In wet work this filter keeps dirt out of a vacuum cleaner's fan. It surrounds a round plastic cage that hangs in the tank.

- The cage's open lattice is 123 mm across and 99 mm high.
- Below the lattice is a rim 127 mm across, above it a solid band 136 mm across. No air may slip past at either end.
- The user pulls the filter off over the lower rim to rinse it, and pushes it back without tools.
- For dry work a cloth bag, 135.6 mm inside, goes over it.
- Air flow: up to 40 L/s, with spray. The filter must not hold water back or choke the flow.
- Water at up to 60 °C, with household cleaners.
- 100,000 a year, and the same part is sold as a spare.

Open-cell polyurethane foam lets air and water through, stretches over the rim and can be rinsed. It is 8 mm thick. Over the lattice, 40 L/s passes at only about 1 m/s.

The sleeve is made smaller and longer than its place, and that is its only fastening:

- Inside it is 120 mm across, so it is stretched by 2.5% on the 123 mm lattice and by 6% as it passes the rim.
- It is 102 mm high in a space of 99 mm. The 3 mm of squeeze closes both ends against rim and band.

Stretched on the lattice, its outside is about 139 mm, 3 mm more than the band. The soft foam gives way as the cloth bag is pulled on, and then fills it.

It is cut as a flat strip with a steel-rule die, wrapped round a form and heat-welded along one seam. That wastes far less foam than cutting rings from a block.

The part in CadQuery (millimetres):

```python
"""Foam filter."""

import cadquery as cq

THIN = 2
SEAL_H = 15
FLOAT_H = 65
FLOAT_LIFT = 36
CAGE_R = 61.5
BAND_H = 20
CAGE_REST = 5
FOAM_T = 8
FOAM_GRIP = 1.5
CAGE_H = SEAL_H + FLOAT_LIFT + FLOAT_H + CAGE_REST
SLEEVE_H = CAGE_H - BAND_H - THIN + 2 * FOAM_GRIP
SLEEVE_R = CAGE_R - FOAM_GRIP
SLEEVE_ARC = 359.9
r = SLEEVE_R
t = FOAM_T
h = SLEEVE_H
arc = SLEEVE_ARC

strip = (
    cq.Workplane("YZ")
    .moveTo(r, 0)
    .rect(t, h, centered=False)
    .revolve(arc, (0, 0, 0), (0, 1, 0))
)

result = strip
```
